- Links a servo's steering arm to the car's steering rod, which snaps onto its ball.
- Datum: underside of the arm, z up.
- Arm: plastic, 2.3 mm thick, with a 2.95 mm hole.
- Nut above the arm: 4-40 UNC, 1.7 mm thick. The stud must be held from turning while the nut is tightened.
- Rod cup: takes a 4.3 mm ball, centred at z -4.6, and tilts as the suspension moves.
- The servo's case passes below at z -8.2.
- Force: up to 26 N sideways at the ball, reversing.
- Outdoors, dusty, sometimes damp storage. 50,000 a year.

All the features are round but one, the grip for a spanner. Turning it from 5 mm hexagon bar leaves that grip standing, 1.6 mm thick, and it doubles as the seat against the plastic. Free-cutting steel suits a small part with this much turning, and nickel plating keeps rust off.

The ball ends in a 2 mm flat at z -6.5, 1.7 mm above the case. A 2.4 mm neck with 0.5 mm hollows at both ends leaves the cup room to tilt.

The threaded end is 5 mm long, so 1 mm shows above the nut. At its root there is a 2.05 mm relief, 1.6 long, for the threading tool to run out, and it stays inside the arm. This is the weakest section: 26 × 4.6 = 120 N mm gives about 141 MPa, before tightening. The steel yields well above that, but the force reverses, so fatigue decides. A sharp corner between the relief and the hexagon would about double the stress to 280 MPa; this steel endures only some 230 in reversal. So that corner has a 0.35 mm radius: the stress there is about 1.5 × 141 = 210 MPa, a slim margin, and at 2.75 mm across the radius still clears the arm's hole. It doesn't help the thread's roots at the nut, which are as thin as the relief and still sharp: with the nut loose they can see 280 MPa or more. A tight nut spares them, because the hexagon's seat then carries part of the bending, but it adds a steady pull. So tightened studs in the plastic arm must first outlast 26 N in reversal; if they crack, the stud needs a stronger, heat-treated steel.

The model, in FreeCAD:

```python
"""Ball stud. The hexagon bears on z = 0; the thread points up and the ball down."""

import math
import FreeCAD as App
import Part
from FreeCAD import Vector

UNC_D = 2.84
STUD_THREAD_L, STUD_POINT = 5, 0.4
STUD_RELIEF_D, STUD_RELIEF_L, STUD_RELIEF_R = 2.05, 1.6, 0.35
STUD_HEX, STUD_HEX_H, BALL_D, BALL_DROP = 5, 1.6, 4.3, 4.6
STUD_NECK_D, STUD_HOLLOW_R, BALL_FLAT_D = 2.4, 0.5, 2


def section(points):
    """A half section (radius, height) to revolve about z."""
    return Part.Face(Part.makePolygon([Vector(r, 0, z) for r, z in points + points[:1]]))


def ball_profile():
    """Radius and height of the points where the neck's hollow meets the ball, and where the ball ends in its flat."""
    ball_r, hollow_r = BALL_D / 2, STUD_NECK_D / 2 + STUD_HOLLOW_R
    rise = math.sqrt((ball_r + STUD_HOLLOW_R) ** 2 - hollow_r ** 2)
    share = ball_r / (ball_r + STUD_HOLLOW_R)
    return (STUD_NECK_D / 2, rise - BALL_DROP), (hollow_r * share, rise * share - BALL_DROP), (BALL_FLAT_D / 2, -BALL_DROP - math.sqrt(ball_r ** 2 - BALL_FLAT_D ** 2 / 4))


def hollow(start, end, centre_z, angle):
    """Arc of the neck's hollow from start to end, through the point at the angle about its centre."""
    centre = Vector(STUD_NECK_D / 2 + STUD_HOLLOW_R, 0, centre_z)
    middle = centre + Vector(math.cos(angle), 0, math.sin(angle)) * STUD_HOLLOW_R
    return Part.Arc(start, middle, end).toShape()


neck, blend, flat = [Vector(r, 0, z) for r, z in ball_profile()]
root = Vector(neck.x + STUD_HOLLOW_R, 0, -STUD_HEX_H)
neck_top = Vector(neck.x, 0, root.z - STUD_HOLLOW_R)
flat_centre, hex_centre = Vector(0, 0, flat.z), Vector(0, 0, -STUD_HEX_H)

corner_r = STUD_HEX / 2 / math.cos(math.pi / 6)
corners = [Vector(corner_r * math.cos(i * math.pi / 3), corner_r * math.sin(i * math.pi / 3), 0) for i in range(6)]
hexagon = Part.Face(Part.makePolygon(corners + corners[:1])).extrude(Vector(0, 0, -STUD_HEX_H))

ball = Part.Face(Part.Wire([
    Part.LineSegment(flat, flat_centre).toShape(),
    Part.LineSegment(flat_centre, hex_centre).toShape(),
    Part.LineSegment(hex_centre, root).toShape(),
    hollow(root, neck_top, neck_top.z, 3 * math.pi / 4),
    Part.LineSegment(neck_top, neck).toShape(),
    hollow(neck, blend, neck.z, math.pi + math.atan2(neck.z + BALL_DROP, root.x) / 2),
    Part.Arc(blend, Vector(BALL_D / 2, 0, -BALL_DROP), flat).toShape(),
])).revolve(Vector(0, 0, 0), Vector(0, 0, 1), 360)

thread = section([(0, 0), (STUD_RELIEF_D / 2, 0), (STUD_RELIEF_D / 2, STUD_RELIEF_L), (UNC_D / 2, STUD_RELIEF_L), (UNC_D / 2, STUD_THREAD_L - STUD_POINT),
                  (UNC_D / 2 - STUD_POINT, STUD_THREAD_L), (0, STUD_THREAD_L)]).revolve(Vector(0, 0, 0), Vector(0, 0, 1), 360)

stud = hexagon.fuse(ball).fuse(thread).removeSplitter()
# Radius where the relief meets the hexagon, against fatigue; it must clear the arm's hole
stud = stud.makeFillet(STUD_RELIEF_R, [e for e in stud.Edges if isinstance(e.Curve, Part.Circle) and abs(e.BoundBox.ZMin) < 0.01 and abs(e.BoundBox.ZMax) < 0.01])

result = stud
Part.show(result)
```
